This housing of a small electric cylinder fills the 113 mm between two 56 mm square flanges and carries 1,700 N of tension. Measure from the axis and the front end.

Each flange takes four M4 screws on a 34 mm square and two 3 mm dowels at 25 mm left and right. A 35.96 mm spigot enters 2 mm at the front, and a motor nose of the same size 4 mm at the rear. Between them slides a piston; its 35.95 mm guide band presses up to 890 N sideways, and two side keys, 8 mm wide, reaching 21.3 mm out, stop it turning.

Nuts on a 47.14 mm square behind the front flange need access. Two magnetic switches with 4.4 mm round feet lie side by side on top, adjustable lengthwise, close to a magnet passing 17.2 mm up. Each stroke moves 53 cm³ of air through a 10 x 2 mm filter disc. Indoors, dusty; 2,000 a year.

Keyways, switch lanes and airway all run lengthwise, so an extruded 6063-T6 profile gives them in one step, and 2,000 a year carries the die. The bore is extruded at 35.2 mm and bored through to 36 H7, so both spigots and the band share one axis. The keyways stay as extruded, 8.3 mm wide, because they only stop rotation.

The outside is 55.5 mm square. Its corners step in to 17.8 mm from the axis, which frees the mounting nuts. A 4.5 mm fillet in each step leaves 1 mm of metal outside the M4 threads. Eight 6.5 mm hollows keep the walls even for extrusion.

The lanes are 4.6 mm round undercuts, 6.2 mm apart, 1 mm from the bore, so the switches sit close to the magnet. The airway runs under the piston to the filter's seat, 100 mm from the front. Sawn ends are faced, tapped and reamed, and the whole is anodised.

The part in CadQuery (millimetres):

```python
"""Body. z = 0 is the front end and z runs toward the motor; y is up, so LANE_Z is a height along y."""

import math
import cadquery as cq

FRAME = 56
EDGE = 0.3  # broken edges
M4 = (4, 0.7)
BODY_W = 55.5
BODY_L = 113
BODY_STEP = 17.8  # from the axis to the walls of the corner steps
BODY_STEP_R = 4.5
BODY_EDGE_R = 2
BORE_D = 36  # H7, bored through in one pass: it guides the piston and centres the front flange and the motor
EXTRUDED_BORE = 35.2
BORE_LEAD_IN = 0.4
KEYWAY_W, KEYWAY_TO = 8.3, 22  # as extruded, with room for its scatter: the pads only keep the rod from turning
KEYWAY_R, KEYWAY_MOUTH_R = 0.5, 1
AIRWAY_TO = 23.9  # air passes under the piston here
VOID_D, VOID_ALONG, VOID_OUT = 6.5, 10.9, 22.3  # hollows that keep the profile's walls even
BREATHER_D = 10
BREATHER_AT = 100
BREATHER_SEAT_DEPTH = 2.2
BREATHER_HOLE = 7
DOWEL_D = 3
DOWEL_X = 25
DOWEL_SEAT_D, DOWEL_SEAT_DEPTH = DOWEL_D - 0.02, 4.5
DOWEL_DRILL_D, DOWEL_DRILL_DEPTH = 2.8, 5.5
SLOT_W = 10
LANE_X = 3.1  # two switch lanes, side by side
LANE_Z = 21.1
LANE_D = 4.6  # the lanes' undercut
RIB_W = 2.4  # head of the rib between the lanes
RIB_TOP = 23.2
BODY_SCREW_PITCH = 34
BODY_TAP_DEPTH = 10.5
BODY_DRILL_DEPTH = 13


def polar(radius, angle):
    return radius * math.cos(math.radians(angle)), radius * math.sin(math.radians(angle))


def turned(point, angle):
    c, s = polar(1, angle)
    return point[0] * c - point[1] * s, point[0] * s + point[1] * c


def square(pitch):
    return [turned((pitch / 2, pitch / 2), 90 * k) for k in range(4)]


def tap_drill(thread):
    return thread[0] - thread[1]


def drill_point(diameter):
    return diameter / 2 / math.tan(math.radians(59))


BODY_SCREWS = square(BODY_SCREW_PITCH)
DOWELS = [(-DOWEL_X, 0), (DOWEL_X, 0)]
VOIDS = [turned((side * VOID_ALONG, VOID_OUT), 90 * k) for k in range(4) for side in (1, -1)]


def turned_piece(points):
    """A turned piece from the (diameter, z) corners of its section."""
    return cq.Workplane("XZ").polyline([(d / 2, z) for d, z in points]).close().revolve(360, (0, 0, 0), (0, 1, 0))


def stepped_square(width, step, step_r, edge_r):
    """A square bar with a rounded step in each corner."""
    quarter = [(width / 2, step), (step, step), (step, width / 2)]
    return (
        cq.Workplane("XY")
        .polyline([turned(p, 90 * k) for k in range(4) for p in quarter])
        .close()
        .extrude(BODY_L)
        .edges("|Z")
        .filter(lambda e: max(abs(e.Center().x), abs(e.Center().y)) < step + 0.01)
        .fillet(step_r)
        .edges("|Z")
        .filter(lambda e: max(abs(e.Center().x), abs(e.Center().y)) > width / 2 - 0.01)
        .fillet(edge_r)
    )


def switch_lanes():
    """The slot for the limit switches: two round lanes under an open top."""
    slot = (
        cq.Workplane("XY")
        .polyline([
            (SLOT_W / 2, LANE_Z),
            (SLOT_W / 2, FRAME / 2),
            (-SLOT_W / 2, FRAME / 2),
            (-SLOT_W / 2, LANE_Z),
            (-RIB_W / 2, LANE_Z),
            (-RIB_W / 2, RIB_TOP),
            (RIB_W / 2, RIB_TOP),
            (RIB_W / 2, LANE_Z),
        ])
        .close()
        .extrude(BODY_L)
    )
    lanes = cq.Workplane("XY").pushPoints([(-LANE_X, LANE_Z), (LANE_X, LANE_Z)]).circle(LANE_D / 2).extrude(BODY_L)
    return slot.union(lanes)


def extruded_bore():
    keyways = cq.Workplane("XY").rect(2 * KEYWAY_TO, KEYWAY_W).extrude(BODY_L).edges("|Z").fillet(KEYWAY_R)  # keyways for the pads
    airway = (
        cq.Workplane("XY")
        .center(0, -AIRWAY_TO / 2)
        .rect(KEYWAY_W, AIRWAY_TO)
        .extrude(BODY_L)
        .edges("|Z")
        .fillet(KEYWAY_R)
    )
    return (
        cq.Workplane("XY")
        .circle(EXTRUDED_BORE / 2)
        .extrude(BODY_L)
        .union(keyways)
        .union(airway)
        .edges("|Z")
        .filter(lambda e: abs(math.hypot(e.Center().x, e.Center().y) - EXTRUDED_BORE / 2) < 1e-4)
        .fillet(KEYWAY_MOUTH_R)
    )


def stepped_hole(diameter, depth, core, drill_depth):
    """A blind hole from z = 0 toward -z, drilled to core and then opened to diameter."""
    return turned_piece([(0, 0), (diameter, 0), (diameter, -depth), (core, -depth), (core, -drill_depth), (0, -drill_depth - drill_point(core))])


def tapped_hole(thread, tap_depth, drill_depth):
    return stepped_hole(thread[0], tap_depth, tap_drill(thread), drill_depth)


def lead_in(diameter, size):
    """The chamfer at the mouth of a bore that runs from z = 0 toward -z."""
    return turned_piece([(0, 0), (diameter + 2 * size, 0), (diameter, -size), (0, -size)])


screw_hole = tapped_hole(M4, BODY_TAP_DEPTH, BODY_DRILL_DEPTH)
dowel_seat = stepped_hole(DOWEL_SEAT_D, DOWEL_SEAT_DEPTH, DOWEL_DRILL_D, DOWEL_DRILL_DEPTH).union(lead_in(DOWEL_SEAT_D, EDGE))

# what is cut into each end, from z = 0 toward -z
end_cuts = lead_in(BORE_D, BORE_LEAD_IN)
for x, y in BODY_SCREWS:
    end_cuts = end_cuts.union(screw_hole.translate((x, y, 0)))
for x, y in DOWELS:
    end_cuts = end_cuts.union(dowel_seat.translate((x, y, 0)))

breather_depth = BODY_W / 2 - AIRWAY_TO + 1
breather = (
    turned_piece([
        (0, 0),
        (BREATHER_D + 2 * EDGE, 0),
        (BREATHER_D, -EDGE),
        (BREATHER_D, -BREATHER_SEAT_DEPTH),
        (BREATHER_HOLE, -BREATHER_SEAT_DEPTH),
        (BREATHER_HOLE, -breather_depth),
        (0, -breather_depth),
    ])
    .rotate((0, 0, 0), (1, 0, 0), 90)
    .translate((0, -BODY_W / 2, BREATHER_AT))
)

body = (
    stepped_square(BODY_W, BODY_STEP, BODY_STEP_R, BODY_EDGE_R)
    .cut(switch_lanes())
    .edges("|Z")
    .filter(lambda e: abs(e.Center().x) < SLOT_W and e.Center().y > RIB_TOP - 0.01)
    .fillet(0.4)
    .cut(extruded_bore())
    .cut(cq.Workplane("XY").pushPoints(VOIDS).circle(VOID_D / 2).extrude(BODY_L))
    .cut(cq.Workplane("XY").circle(BORE_D / 2).extrude(BODY_L))
    .cut(end_cuts.translate((0, 0, BODY_L)))
    .cut(end_cuts.rotate((0, 0, 0), (0, 1, 0), 180))
    .cut(breather)
)

result = body
```
